Background: a ball screw raises and lowers a spreader on the front of a robot. A bracket must hold the screw's top bearing and the motor that drives it by belt. Two per robot, 400 a year.

X is forward from the wall, Y sideways from the screw's axis.
- Wall: 6 mm steel with 6.6 mm holes at Y -25 and 30, on one level.
- Bearing: 22 mm outside, 11 mm wide, axis at X 42. It takes up to 1,080 N along the screw, mostly downward.
- Motor: hangs below at X 42, Y 55.5, with a 40 mm square flange, a 30 mm pilot and two M4 screws on a 46 mm circle at 45°. Its shaft stands 34 mm above the flange and must carry a pulley 19 mm high.
- The belt needs about 0.7 mm of adjustment either way.
- A sheet hood is screwed to the front at X 68.5, Y -25, with M5.

The screw and the motor's shaft must stay parallel, so both seats go in one solid plate, milled from 6061 flat bar and anodised. The motor's shaft allows 34 - 19 = 15 mm of thickness, and the plate uses all of it: 11 mm for the bearing and a 4 mm lip below, which takes the downward thrust. Upward thrust rests on retaining compound in the 22.05 mm seat.

The plate is screwed to the wall through its edge, with two M6 threads 18 mm deep. At 1,080 N the screw's pull makes 1,080 × 42 = 45 N·m. About the plate's edge, 7.5 mm from the screws, that is 3 kN each, within an M6 screw's preload.

The motor's pilot hole is 31.5 mm and its screw holes are 5.5 mm, each 1.5 mm over size. The motor can shift 0.75 mm either way to tension the belt, with no separate tensioner. An M4 head is 7 mm wide and covers only 0.75 mm round a 5.5 mm hole, so each of the two screws needs a washer. The plate ends at X 68.5, so the hood lies directly on its front, where an M5 thread holds it.

CAD program (build123d, mm):

```python
"""Lift shelf. The wall is at x = 0 and forward is -x, so the brief's X 42 is x = -42 here; z is the height above the floor."""

import math
from types import SimpleNamespace as Sizes
from build123d import *

def sin(degrees):
    return math.sin(math.radians(degrees))


def cos(degrees):
    return math.cos(math.radians(degrees))


def ring(pcd, count, start=0.0):
    """Spots on a bolt circle."""
    return [(pcd / 2 * cos(start + 360 * k / count), pcd / 2 * sin(start + 360 * k / count)) for k in range(count)]


def grid(us, vs):
    """Spots in rows and columns."""
    return [(u, v) for u in us for v in vs]


def around(centre, spots):
    return [(centre[0] + u, centre[1] + v) for u, v in spots]


SLIP = 0.05  # play of the bearing's bonded seat, added to its bore
SPREADER = Sizes(half=406, end_t=4, back=-45, front=-140, nose=-180, low=6, roof=85, top=175, t=4, flange=28, knee=56, skid=14, inlet_x=-103, inlet_top=202, knobs=(-215, 215), knob_z=146, sensors=(-335, 335))
LIFT = Sizes(y=225, travel=(-20, 80), lead=5, x=-42, rail_y=-42, rail=(103, 333), motor_y=55.5, tension=1.5, leg=(-26, -16), slide=58.8, slide_zs=(157, 219), nut_z=233, shelf=(334, 349), pulley=19.1, pulley_high=19, set_screw_z=4, pilot=30,
             rail_screws=range(118, 333, 40), shelf_screws=(-25, 30))
HOOD = Sizes(front=-70, half=310, z=(SPREADER.roof + LIFT.travel[1] + 25, 375), t=1.5, screw_y=280, screw_zs=(222, 270, 318))  # 25 is left for fingers, ISO 13854
CUT = Mode.SUBTRACT
FRONT = Plane.YZ


def outline(points, plane=Plane.XY, corner=fillet):
    """A polygon; a third number at a point rounds or chamfers that corner."""
    if sum(a[0] * b[1] - b[0] * a[1] for a, b in zip(points, [*points[1:], points[0]])) < 0:
        points = points[::-1]
    with BuildSketch(plane) as sketch:
        Polygon(*[p[:2] for p in points], align=None)
        for p in points:
            if len(p) > 2 and p[2]:
                corner(sketch.vertices().sort_by_distance((p[0], p[1], 0))[0], p[2])
    return sketch.sketch


def prism(points, start, end, plane=Plane.XY, mode=Mode.ADD):
    """An outline, extruded along the plane's normal."""
    extrude(outline(points, plane.offset(start)), end - start, dir=plane.z_dir, mode=mode)


def block(us, vs, ws, r=0, plane=Plane.XY, mode=Mode.ADD):
    """A rectangle with corner radius r, extruded."""
    prism([(us[0], vs[0], r), (us[1], vs[0], r), (us[1], vs[1], r), (us[0], vs[1], r)], *ws, plane, mode)


def rod(d, start, end, spots=((0, 0),), plane=Plane.XY, mode=Mode.ADD):
    """Round bosses along the plane's normal."""
    with BuildSketch(plane.offset(start)) as sketch:
        with Locations(*spots):
            Circle(d / 2)
    extrude(sketch.sketch, end - start, dir=plane.z_dir, mode=mode)


def drill(d, start, end, spots=((0, 0),), plane=Plane.XY):
    """Holes; one of a thread's own diameter is tapped."""
    rod(d, start, end, spots, plane, CUT)


MOTOR_SCREWS = ring(46, 2, 45)  # 40 mm servo flange
LIFT_BEARING = (8, 22, 11)

low, top = LIFT.shelf
front, middle = HOOD.front + HOOD.t, (low + top) / 2
with BuildPart() as part:
    block((front, 0), (-38, LIFT.motor_y + 24), LIFT.shelf)
    drill(LIFT_BEARING[1] + SLIP, top - LIFT_BEARING[2], top, [(LIFT.x, 0)])
    drill(LIFT_BEARING[1] - 4, low, top, [(LIFT.x, 0)])
    drill(LIFT.pilot + LIFT.tension, low, top, [(LIFT.x, LIFT.motor_y)])  # the motor shifts to tension the belt
    drill(4 + LIFT.tension, low, top, around((LIFT.x, LIFT.motor_y), MOTOR_SCREWS))
    drill(6, -18, 0, grid(LIFT.shelf_screws, [middle]), FRONT)
    drill(5, front, front + 14, [(LIFT.shelf_screws[0], middle)], FRONT)

result = part.part
```
